When a barn robot docks, this part carries the minus side of a 50 A charging current from a fixed rail. Datum is the front edge of its seat, a flat nylon underside 20 mm long and 24 wide. Two 4.2 mm screws go up into it, 13 mm behind that edge and 6.5 either side of the middle. The rail crosses 140 mm in front. Its top is normally 1 mm below the seat's plane, but may lie 10 mm lower or 16 higher, and the contact needs at least 10 N throughout. The robot drives along the rail, which leads in at 15 degrees. An M8 cable lug must be bolted on beside the seat, 34 mm from the middle. The barn air holds ammonia. Annual quantity is 60.

One leaf can be spring, conductor and contact together. I make it from spring-hard phosphor bronze, laser-cut, bent and tinned against the ammonia.

At 38 by 1.52 mm and 140 mm free length, its rate is 3 × 110,000 × 11.1 / 140³ = 1.3 N/mm. The free tip hangs low enough for the rail to lift it 18 mm normally, and 8 to 34 mm at the limits. That gives 10 to 45 N, and 430 MPa at the root at most, which is why the strip must be spring-hard. The current density in the leaf is under 1 A/mm².

The last 30 mm bend down by 18 mm to meet the rail, and the tip's corners are rounded to 8 mm so that the lead-in doesn't catch them. The lug gets an ear beside the root, where nothing flexes. But the ear's front edge is flush with the seat's, so it meets the leaf in an inner corner on the very line that carries the 430 MPa. Left sharp, such a corner can double the stress locally, past the strip's yield, and the leaf would crack from there. So I give it a 6 mm radius, four times the strip's thickness, and the leaf widens gradually into the ear.

The part in CadQuery (millimetres):

```python
"""Contact tongue. The minus contact: a leaf of spring-hard strip, 140 long and 1.3 N/mm. It presses with 10 to 45 N, at 430 MPa at most.
y is up and z runs toward the tip. The seat's front edge lies at z = -430, its plane at y = -50 and its middle at x = 0."""

import math
import cadquery as cq

CLEAR = {3: 3.4, 4: 4.5, 5: 5.5, 6: 6.6, 8: 9, 10: 11, 12: 13.5}  # ISO 273, medium
SIDES = (-1, 1)  # the two sides of the middle
GUIDE_DROP = 50
TONGUE_T, TONGUE_W, TONGUE_ROOT, TONGUE_KNEE, TONGUE_TIP = 1.52, 38, (-450, -430), -320, (-290, 68)
TONGUE_SCREWS, TAIL_BOLT = [(side * 6.5, TONGUE_ROOT[0] + 7) for side in SIDES], (-34, sum(TONGUE_ROOT) / 2)  # the latter in an ear, for the minus cable

back, root = TONGUE_ROOT
radius = 4
bend = math.atan2(TONGUE_TIP[1] - GUIDE_DROP, TONGUE_TIP[0] - TONGUE_KNEE)
under_knee = (TONGUE_KNEE - TONGUE_T * math.tan(bend / 2), -GUIDE_DROP - TONGUE_T)
under_tip = (TONGUE_TIP[0] - TONGUE_T * math.sin(bend), -TONGUE_TIP[1] - TONGUE_T * math.cos(bend))

# the side view's x runs along the tongue toward the tip, its y up
tongue = (
    cq.Workplane("ZY")
    .polyline([
        (TONGUE_TIP[0], -TONGUE_TIP[1]),
        (TONGUE_KNEE, -GUIDE_DROP),
        (back, -GUIDE_DROP),
        (back, -GUIDE_DROP - TONGUE_T),
        under_knee,
        under_tip,
    ])
    .close()
    .extrude(TONGUE_W / 2, both=True)
    .edges(cq.selectors.NearestToPointSelector((0, -GUIDE_DROP, TONGUE_KNEE)))
    .fillet(radius + TONGUE_T)
    .edges(cq.selectors.NearestToPointSelector((0, under_knee[1], under_knee[0])))
    .fillet(radius)
    .faces(">Z")
    .edges("not |X")
    .fillet(8)
)

seat = cq.Workplane("XZ", origin=(0, -GUIDE_DROP, 0))
ear = (
    seat.moveTo(0, back)
    .lineTo(TAIL_BOLT[0], back)
    .threePointArc((TAIL_BOLT[0] - (root - back) / 2, TAIL_BOLT[1]), (TAIL_BOLT[0], root))
    .lineTo(0, root)
    .close()
    .extrude(TONGUE_T)
)

tongue = (
    tongue.union(ear)
    .edges(cq.selectors.NearestToPointSelector((-TONGUE_W / 2, -GUIDE_DROP - TONGUE_T / 2, root)))
    .fillet(6)  # the ear's inner corner, where the leaf is stressed most
    .copyWorkplane(seat)
    .pushPoints([TAIL_BOLT])
    .circle(CLEAR[8] / 2)
    .cutThruAll()
    .copyWorkplane(seat)
    .pushPoints(TONGUE_SCREWS)
    .circle(CLEAR[4] / 2)
    .cutThruAll()
)

result = tongue
```
